This cover closes the underside of a small camera drone and forms the lower half of the camera's bearings. Datum: x right, y to the nose, z up from the ground.

- Lower shell's edge: z = 13.6 from y = -12.6 to 30.3, then z = 18 from y = 32 to the front at y = 40.3, which rakes back 20° downward. Half width 18.4 + 0.03y.
- Four shell posts, 3.7 mm, end at z = 6.2 at (±13, -7) and (±13, 26), cored for 1.7 mm screws.
- Wi-Fi board, 22 x 26 mm, 0.8 W: underside z = 8.8, holes at (8.5, 12) and (-8.5, -0.5).
- Camera axle: y = 49.6, z = 18. Its O-rings, at x = ±12.4, need a 5.6 mm seat.
- Looking down, the camera's flat underside faces aft at y = 43.1 and must stop there.
- A 6.5 x 0.2 mm ribbon crosses the front near z = 17.
- Stay 3 mm off the ground.
- 300,000 a year.

The cover has to locate the camera's bearings as well as close the belly, so I make it one ABS moulding with a 1 mm wall. Its floor lies at z = 4.4.

Two cheeks, 2.4 mm thick, reach forward to y = 54.2 and carry the lower half of each 5.6 mm seat. Being open upward, they need no slide. Two ribs end at y = 43.0, where they stop the camera's flat underside.

The shell's posts stand 0.6 mm deep in 3.8 mm pockets. That close fit lines up the bearing halves, at the price of little room for shrinkage. The screw heads sink 0.8 of their 1.4 mm into counterbores below, with a 1 mm web between head and post.

Two bosses hold the Wi-Fi board off the floor, and 39 slots of 4.4 x 1.4 mm in the floor let its heat out. A notch 7.3 mm wide and 2.4 mm deep in the front edge lets the ribbon slide as the camera tilts. Two shallow flutes cross the floor.

The part in build123d (millimetres):

```python
"""Belly cover."""

from functools import cache
from math import atan2, cos, degrees, radians, sin, tan
from build123d import *

WALL = 0.9
FINE_DRAFT = 0.6  # posts, ribs, bores and side walls
PLAY = 0.1  # between mouldings that only lie together
FAR = 160  # reach of a cut that passes right through
CAMERA_Y = 49.6
CAMERA_Z = 18
WAIST, WAIST_TAPER = 18.6, 0.03  # half width at y = 0, and its growth toward the nose
EDGE_R = 0.6
INSIDE_R = 0.4
NOSE_SEAM = 41.2
WAIST_SEAM = 29.4
KEEL_Y, KEEL_RAKE = 40.3, 20  # front of the keel at the camera's axis
BAY_FLOOR = 13.6
BELLY_FLOOR = 4.4
BELLY_REAR, BELLY_STEP, BELLY_WALL = -12.4, (30.3, 32), 1
FLUTE_YS, FLUTE_L, FLUTE_DEPTH = (5.7, 18.2), 6, 0.6  # two shallow flutes across the belly
BELLY_VENT, BELLY_VENT_PITCH, BELLY_VENT_ROWS = (4.4, 1.4), 2.6, ((-7.4, 7), (-1.4, 5), (12, 5), *((y, 11) for y in FLUTE_YS))  # rows: y and count
BODY_SCREW = 1.7
SMALL_SCREW = 1.4
SMALL_BOSS_D = 3.2
PILOT, CLEAR, HEAD_ROOM = 0.8, 0.2, 2.1  # pilot and head room in diameters; clearance in mm
POST_D, SEAT_D, SEAT_H, SEAT_SINK, SEAT_WEB = 3.7, 5.6, 2.4, 0.6, 1
BELLY_POSTS = ((13, -7), (13, 26))
CAMERA_R = 6.5
CHEEK_X, CHEEK_FRONT, CHEEK_DROP = (11.2, 13.6), 54.2, 7
RING_BORE = 4
RING_CORD = 1
RING_SQUEEZE = 0.2
RIBBON_SLOT = (7.3, 0.8)
WIFI_Z = 8.8
WIFI_SCREWS = ((8.5, 12), (-8.5, -0.5))
RING_SEAT_D = RING_BORE + 2 * RING_CORD * (1 - RING_SQUEEZE)


def lean(height, draft=FINE_DRAFT):
    return height * tan(radians(draft))


def polar(centre, radius, angle):
    return centre[0] + radius * cos(radians(angle)), centre[1] + radius * sin(radians(angle))


def bearing(start, end):
    return degrees(atan2(end[1] - start[1], end[0] - start[0]))


def both_sides(half):
    """The whole outline of a right half, anticlockwise."""
    return [*half, *((-x, y) for x, y in reversed(half))]


def left_and_right(*points):
    return [(side * x, y) for x, y in points for side in (1, -1)]


def with_mirror(*solids):
    return [*solids, *(solid.mirror(Plane.YZ) for solid in solids)]


def inward(outline, by):
    """An anticlockwise outline with its sides moved in, all by one size or each by its own."""
    sizes = by if isinstance(by, list) else [by] * len(outline)
    normals = [polar((0, 0), 1, bearing(a, b) + 90) for a, b in zip(outline, [*outline[1:], outline[0]])]
    corners = []
    for k, (x, y) in enumerate(outline):
        (ax, ay), (bx, by_), a, b = normals[k - 1], normals[k], sizes[k - 1], sizes[k]
        cross = ax * by_ - ay * bx
        corners.append((x + (a * by_ - b * ay) / cross, y + (b * ax - a * bx) / cross))
    return corners


def stack(*levels, radius=0, plane=Plane.XY):
    """A ruled solid through outlines, each given as (height, corners)."""
    with BuildPart() as solid:
        for height, outline in levels:
            with BuildSketch(plane.offset(height)) as section:
                Polygon(*outline, align=None)
                if radius:
                    fillet(section.vertices(), radius)
        loft(ruled=True)
    return solid.part


def drafted(outline, z0, z1, true_at, draft=FINE_DRAFT, inset=0, radius=0, plane=Plane.XY):
    """A prism that has its outline at one height and narrows upward (downward with a negative draft)."""
    return stack(*((z, inward(outline, inset + lean(z - true_at, draft))) for z in (z0, z1)), radius=radius, plane=plane)


def rectangle(x0, x1, y0, y1):
    return [(x0, y0), (x1, y0), (x1, y1), (x0, y1)]


def rib(x0, x1, y0, y1, root, tip):
    """A rib with these sizes at its tip, thicker toward its root."""
    return drafted(rectangle(x0, x1, y0, y1), root, tip, tip, FINE_DRAFT if tip > root else -FINE_DRAFT)


def post(at, root, tip, diameter):
    """A round post, or the core pin of a hole, with this diameter at its tip."""
    radii = diameter / 2 + lean(abs(tip - root)), diameter / 2
    way = Plane((*at, root), z_dir=(0, 0, tip - root))
    return Solid.make_cone(*radii, abs(tip - root), way)


def rod(at, z0, z1, diameter):
    return Solid.make_cylinder(diameter / 2, z1 - z0, Plane((*at, z0)))


def across(profile, plane=Plane.YZ, half=FAR):
    """A side view drawn out to both sides."""
    with BuildPart() as solid:
        with BuildSketch(plane):
            Polygon(*profile, align=None)
        extrude(amount=half, both=True)
    return solid.part


def screw_seat(at, floor, top=None, ease=0):
    """A boss on a floor, and the holes in it: head room from below, the screw's way, and the pocket that locates the post."""
    top = top or floor + SEAT_H
    step = post_foot(floor, top)
    holes = [post(at, floor - 1, step - SEAT_WEB, HEAD_ROOM * BODY_SCREW - PLAY + ease), rod(at, floor, top, BODY_SCREW + CLEAR + ease), rod(at, step, top + 1, POST_D + PLAY + ease)]
    return post(at, floor + WALL / 2, top, SEAT_D), holes


def post_foot(floor, top=None):
    return (top or floor + SEAT_H) - SEAT_SINK


def pilot(at, mouth, depth, screw=BODY_SCREW):
    return post(at, mouth, mouth + depth, PILOT * screw - lean(abs(depth)))


def waist(y):
    return WAIST + WAIST_TAPER * y


def keel_front(z):
    return KEEL_Y + lean(z - CAMERA_Z, KEEL_RAKE)


@cache
def keel_form(inset):
    """The slab sides that lower shell and belly share, with the raked front."""
    plan = both_sides([(waist(-26), -26), (waist(55), 55)])
    with BuildPart() as form:
        add(drafted(plan, BELLY_FLOOR + inset, NOSE_SEAM + 2, WAIST_SEAM, -FINE_DRAFT, inset))
        rake = inset / cos(radians(KEEL_RAKE))
        add(across([(keel_front(0) - rake, 0), (FAR, 0), (FAR, 60), (keel_front(60) - rake, 60)]), mode=Mode.SUBTRACT)
    return form.part


@cache
def belly_zone(grow):
    """What the belly cover takes of the keel, seen from the side."""
    profile = [(BELLY_REAR - 0.8, -20), (FAR, -20), (FAR, CAMERA_Z), (BELLY_STEP[1], CAMERA_Z), (BELLY_STEP[0], BAY_FLOOR), (BELLY_REAR - 0.2, BAY_FLOOR)]
    return across(inward(profile, -grow))


def axle_bore(diameter):
    return Solid.make_cylinder(diameter / 2, 2 * CHEEK_X[1] + 2, Plane.YZ.offset(-CHEEK_X[1] - 1)).moved(Pos(0, CAMERA_Y, CAMERA_Z))


def lead_notch():
    """The notch in the belly's front wall that the camera's ribbon slides through."""
    half = RIBBON_SLOT[0] / 2
    return rib(-half, half, KEEL_Y - 4, KEEL_Y + 1, CAMERA_Z + 1, CAMERA_Z - 2.4)


@cache
def belly_form(inset):
    with BuildPart() as form:
        add(keel_form(inset))
        add(across([(-FAR, 0), (BELLY_REAR + 0.25 + inset, 0), (BELLY_REAR - 0.6 + inset, 40), (-FAR, 40)]), mode=Mode.SUBTRACT)
        fillet(form.edges().group_by(Axis.Z)[0], INSIDE_R if inset else EDGE_R)
        flute = both_sides([(FLUTE_L / 2 + 1, BELLY_FLOOR - 1), (FLUTE_L / 2 - FLUTE_DEPTH, BELLY_FLOOR + FLUTE_DEPTH)])
        add([across(inward(flute, -1.2 * inset)).moved(Pos(0, y)) for y in FLUTE_YS], mode=Mode.SUBTRACT)
    return form.part


@cache
def make_belly_cover():
    seats = [screw_seat(at, BELLY_FLOOR) for at in left_and_right(*BELLY_POSTS)]
    camera_back = CAMERA_Y - CAMERA_R
    with BuildPart() as brackets:
        cheek = lambda front, grow: rectangle(CHEEK_X[0] + grow, CHEEK_X[1] - grow, KEEL_Y - 6, front)
        add(with_mirror(stack((CAMERA_Z - CHEEK_DROP, cheek(CHEEK_FRONT - 1.5, 0.1)), (CAMERA_Z, cheek(CHEEK_FRONT, 0)))))
        add(with_mirror(rib(5, 6, KEEL_Y - 6, camera_back - PLAY, CAMERA_Z, CAMERA_Z - CHEEK_DROP)))  # the camera's downward stops
        add(belly_form(WALL / 2), mode=Mode.SUBTRACT)
    with BuildPart() as cover:
        add(belly_form(0))
        add(belly_zone(0), mode=Mode.INTERSECT)
        add(belly_form(BELLY_WALL), mode=Mode.SUBTRACT)
        add(brackets.part)
        add([seat for seat, _ in seats])
        add([post(at, BELLY_FLOOR + WALL / 2, WIFI_Z, SMALL_BOSS_D) for at in WIFI_SCREWS])
        with BuildSketch(Plane.XY.offset(BELLY_FLOOR - 1)):  # vents for the Wi-Fi board
            for y, count in BELLY_VENT_ROWS:
                with Locations((0, y)):
                    with GridLocations(BELLY_VENT_PITCH, 1, count, 1):
                        SlotOverall(*BELLY_VENT, rotation=90)
        extrude(amount=3, mode=Mode.SUBTRACT)
        add([hole for _, holes in seats for hole in holes], mode=Mode.SUBTRACT)
        add([pilot(at, WIFI_Z, BELLY_FLOOR + 0.6 - WIFI_Z, SMALL_SCREW) for at in WIFI_SCREWS], mode=Mode.SUBTRACT)
        add([axle_bore(RING_SEAT_D), lead_notch()], mode=Mode.SUBTRACT)
    return cover.part


result = make_belly_cover()
```
